We need a cover for the infrared sensor that looks for stair edges through a floor robot's bumper. Take the centre of the bumper's opening as datum.
- The opening is 10 mm wide and 27 mm high, in the flat floor of a pocket 32 mm high whose floor corners have a 3 mm radius. The pocket is about 19 mm deep, so knocks seldom reach the cover.
- On the inner side a lamp's pane ends 11.2 mm from the datum. On the outer side another sensor's opening begins at 12 mm and must stay free.
- The sensor looks forward and 35 degrees down through the cover. It must see out, while people see a dark surface.
- Splashes, detergent and wiping with a cloth. No load beyond that.
- 6,000 a year, two to a robot.

Infrared-clear black acrylic looks dark and lets the sensor see. A flat pane needs no tool, so it is laser cut from 1.5 mm sheet, which also leaves clean edges.

The width is 21.6 mm. That stays 0.4 mm off the lamp's pane and 1.2 mm short of the outer opening, and leaves 5.8 mm on each side of the slot for bonding. The height is 31 mm: 0.5 mm free to the pocket's walls above and below, and 2 mm of overlap on the opening.

The corners have a 1.5 mm radius. There are no holes, since the pane is bonded to the pocket's floor, and it is symmetric, so it fits on either side of the robot and either way up.

The part in CadQuery (millimetres):

```python
"""Corner window."""

import cadquery as cq

POCKET_H = 32
PANE_T = 1.5
DARK_W = 22

width = DARK_W - 0.4
height = POCKET_H - 1
radius = 1.5

pane = (
    cq.Workplane("XY")
    .rect(width, height)
    .extrude(PANE_T)
    .edges("|Z")
    .fillet(radius)
)

result = pane
```
